This piece bolts a servo motor to its machine and keeps stator and front bearing on one axis. Datum in mm: mounting face z=0, shaft end +z, connectors +y.

- Machine: flange 55 square, spigot 40 j6 x 2, four M5 screws on a 63 circle at 45°, tightened from behind.
- Front bearing 28x8: rear face z=-16, held both ways; its retaining ring needs a 29.4x1.3 groove. The 23.2 rotor enters from the front.
- Stator: 48.08 steel ring, z=-40 to -65, notched 2.6 wide at +x for a 2.5 pin. Potted ends: 46.4 to z=-31, 47.6 to z=-77.6.
- Rear housing: joint z=-85, spigot 48.36x6, dowel 2.5 at (13,23.4), M2.5 screws reaching 6 deep at (±23.4,13), (±13,-23.4).
- M4 earth stud: flange top, z=-5.5.

Loads: 442 N radial, 108 N axial, 1.4 N m, at 100 °C. Yearly: 20,000.

Milling this from a 55 x 55 x 87 mm block would start with 0.7 kg of aluminium. At 20,000 a year a die pays, so it is cast in A380, then turned from both ends and drilled.

The stator seat is turned to 48.0 mm. That leaves 0.08 mm of shrink fit cold and about 0.04 mm at 100 °C. A shoulder at z = -40 stops the stator, and a cross hole at z = -62.5 takes the pin.

Four corner reliefs have their walls 17 mm off the centre planes. They clear an M5 cap head and leave 1.9 mm of wall outside the stator.

The bearing sits against a shoulder whose 24.5 mm throat lets the 23.2 mm rotor through; the ring groove holds it from the front. Behind the flange, four pockets round a 34 mm hub keep the casting from being solid. Three ribs between them are 2 mm wide at their rear edge. The top one is 6 mm, because the earth stud is tapped into it.

The model, in CadQuery:

```python
"""Main housing."""

from math import cos, radians, sin, sqrt, tan
import cadquery as cq

FLANGE, FLANGE_T, FLANGE_R, FLANGE_EDGE = 55, 9.5, 5, 1
PILOT_D, PILOT_H = 40, 2  # centring spigot 40 j6
MOUNT_PCD, MOUNT_D = 63, 5.5  # four holes for M5
BODY, CROWN_R, LAND_R = 54.8, 300, 0.6
RELIEF, RELIEF_R, RELIEF_BLEND, RELIEF_DRAFT = 17, 5, 1, 1.5
JOINT_Z = -85
PAD_Y = FLANGE / 2
STUD_Z = -5.5
EDGE = 0.5  # broken edges, and the lead-in of seats and spigots
SEAM = 0.3  # the bevel that marks the joint with the rear housing
CORE_DRAFT = 2
UNDERCUT_W, UNDERCUT = 1.1, 0.2  # at the stator's shoulder, where the turning tool runs out
DOWEL_D = 2.5
SHEET = 0.5
SHEETS = 50
STACK = SHEET * SHEETS
STACK_FRONT = -40
STACK_REAR = STACK_FRONT - STACK
STATOR_D = 48
KEY_D = DOWEL_D
KEY_L = 4
KEY_Z = STACK_REAR + 2.5
FRONT_BEARING = (12, 28, 8, 17.1)
FRONT_Z = -16
BORE_RING = (29.4, 1.2, 1.3)
HUB_D, HUB_Z, THROAT_D, POCKET_Z, MOUTH_D = 34, -19, 24.5, -4.5, 28.6
WINDING_D, WINDING_Z = 46.6, -30
RIBS = [(0, 2), (90, 6), (180, 2), (270, 2)]  # angle, width: the wide one takes the earth stud
JOINT_D = 48.4
TIE_SCREWS = [(23.4, 13), (-23.4, 13), (13, -23.4), (-13, -23.4)]
TIE_THREAD = 2.5
DOWEL_AT, DOWEL_L = (13, 23.4), 8


def slope(angle):
    return tan(radians(angle))


def polar(r, angle):
    return r * cos(radians(angle)), r * sin(radians(angle))


def turned(points):
    """The solid that an outline of (r, z) sweeps about Z."""
    return cq.Workplane("XZ").polyline(points).close().revolve(360, (0, 0, 0), (0, 1, 0))


def blind_hole(d, depth, core=None, core_depth=None):
    """A drilled hole from z = 0 down, with its point; if a core size is given, d to depth is the thread or the dowel's press fit."""
    core, core_depth = core or d, core_depth or depth
    step = [(d / 2, -depth), (core / 2, -depth)] if core < d else []
    return turned([(0, 0), (d / 2, 0), *step, (core / 2, -core_depth), (0, -core_depth - core / 2 * slope(20))])


TIE_TAP = (TIE_THREAD, 8, 2.05, 9.5)
STUD_TAP = (4, 9, 3.3, 10.2)


def corner_relief():
    """The corner relief at +X +Y, which clears a mounting screw and its key."""
    lean = 20 * slope(RELIEF_DRAFT)
    return (
        cq.Workplane(origin=(0, 0, JOINT_Z))
        .polyline([(RELIEF, RELIEF), (RELIEF + 20, RELIEF - lean), (RELIEF + 20, RELIEF + 20), (RELIEF - lean, RELIEF + 20)])
        .close()
        .extrude(-JOINT_Z)
        .edges("|Z")
        .edges(cq.selectors.NearestToPointSelector((0, 0, JOINT_Z / 2)))
        .fillet(RELIEF_R)
    )


def four_corners(relief):
    return relief.mirror("YZ", union=True).mirror("XZ", union=True)


def crowned_body(top, bottom):
    """The crowned square of the body."""
    crown = BODY / 2
    offset = CROWN_R - crown
    corner = (sqrt(2 * CROWN_R**2 - offset**2) - offset) / 2
    return (
        cq.Workplane(origin=(0, 0, bottom))
        .moveTo(corner, -corner)
        .threePointArc((crown, 0), (corner, corner))
        .threePointArc((0, crown), (-corner, corner))
        .threePointArc((-crown, 0), (-corner, -corner))
        .threePointArc((0, -crown), (corner, -corner))
        .close()
        .extrude(top - bottom)
    )


def on_land(edge):
    center = edge.Center()
    return max(abs(center.x), abs(center.y)) > BODY / 2 - 1


def main_housing_skin():
    """Flange and barrel as one solid."""
    seat = cq.Plane(origin=(RELIEF, 0, 0.05 - FLANGE_T), xDir=(0, 1, 0), normal=(-slope(1), 0, 1))  # drafted for the side slides
    relief = (
        corner_relief()
        .cut(cq.Workplane(seat).rect(200, 200).extrude(20))
        .faces(">Z")
        .edges()
        .fillet(RELIEF_BLEND)
    )
    barrel_z = -FLANGE_T - RELIEF_BLEND - 0.5
    flange = (
        cq.Workplane()
        .rect(FLANGE, FLANGE)
        .extrude(-FLANGE_T)
        .edges("|Z")
        .fillet(FLANGE_R)
        .faces(">Z")
        .edges()
        .fillet(FLANGE_EDGE)
        .union(crowned_body(-FLANGE_T, barrel_z))
        .cut(four_corners(relief))
    )
    barrel = (
        crowned_body(barrel_z, JOINT_Z)
        .cut(four_corners(corner_relief()))
        .edges("|Z")
        .filter(on_land)
        .fillet(LAND_R)
    )
    return flange.union(barrel).faces("<Z").edges().chamfer(SEAM)


def main_housing_room():
    """The cored room behind the flange: four pockets round the bearing hub, with ribs between them."""
    wall, hub = WINDING_D / 2 - 0.4, HUB_D / 2
    front_wall = wall - (HUB_Z - WINDING_Z) * slope(1)
    plan = cq.Sketch().circle(front_wall).circle(hub, mode="s")
    for angle, width in RIBS:
        plan = plan.push([polar(hub + 3, angle)]).rect(10, width, angle, mode="s").reset()
    plan = plan.vertices().fillet(1.8).reset()
    pockets = (
        cq.Workplane(origin=(0, 0, HUB_Z))
        .placeSketch(plan)
        .extrude(POCKET_Z - HUB_Z, taper=CORE_DRAFT)
        .faces(">Z")
        .edges()
        .fillet(1)
    )
    return turned([(0, HUB_Z), (front_wall + 0.05, HUB_Z), (wall, WINDING_Z), (0, WINDING_Z)]).union(pockets)


RING_GROOVE_Z = FRONT_Z + FRONT_BEARING[2] + BORE_RING[1]  # the groove's outer flank
FRONT_BORE = [(MOUTH_D / 2 + EDGE, PILOT_H), (MOUTH_D / 2, PILOT_H - EDGE), (MOUTH_D / 2, -3), (FRONT_BEARING[1] / 2, -4),
              (FRONT_BEARING[1] / 2, FRONT_Z), (THROAT_D / 2, FRONT_Z), (THROAT_D / 2, HUB_Z)]
STATOR_SEAT = [(JOINT_D / 2 + 0.3, JOINT_Z), (JOINT_D / 2, JOINT_Z + 0.8), (JOINT_D / 2, STACK_REAR - 1.5), (STATOR_D / 2, STACK_REAR - 0.5),
               (STATOR_D / 2, STACK_FRONT), (WINDING_D / 2, STACK_FRONT), (WINDING_D / 2, WINDING_Z)]

housing = (
    main_housing_skin()
    .union(turned([(0, 0), (PILOT_D / 2, 0), (PILOT_D / 2, PILOT_H - EDGE), (PILOT_D / 2 - EDGE, PILOT_H), (0, PILOT_H)]))
    .cut(main_housing_room())
    .cut(turned([(0, PILOT_H), *FRONT_BORE, (0, HUB_Z)]))
    .cut(turned([(0, JOINT_Z), *STATOR_SEAT, (0, WINDING_Z)]))
    .cut(cq.Workplane(origin=(0, 0, RING_GROOVE_Z)).circle(BORE_RING[0] / 2).extrude(-BORE_RING[2]))
    .cut(cq.Workplane(origin=(0, 0, STACK_FRONT)).circle(STATOR_D / 2 + UNDERCUT).extrude(-UNDERCUT_W))
    .cut(cq.Workplane().polarArray(MOUNT_PCD / 2, 45, 360, 4).circle(MOUNT_D / 2).extrude(-FLANGE_T - 1))
)

tie_hole = blind_hole(*TIE_TAP).rotate((0, 0, 0), (1, 0, 0), 180)
for x, y in TIE_SCREWS:
    housing = housing.cut(tie_hole.translate((x, y, JOINT_Z)))

dowel_hole = blind_hole(DOWEL_D - 0.01, DOWEL_L / 2 + 0.5, DOWEL_D - 0.2, DOWEL_L / 2 + 1.5).rotate((0, 0, 0), (1, 0, 0), 180)
stud_hole = blind_hole(*STUD_TAP).rotate((0, 0, 0), (1, 0, 0), -90)
key_hole = cq.Workplane("YZ", origin=(FLANGE / 2, 0, KEY_Z)).circle((KEY_D - 0.01) / 2).extrude(-KEY_L)

result = (
    housing
    .cut(dowel_hole.translate((*DOWEL_AT, JOINT_Z)))
    .cut(stud_hole.translate((0, PAD_Y, STUD_Z)))
    .cut(key_hole)
)
```
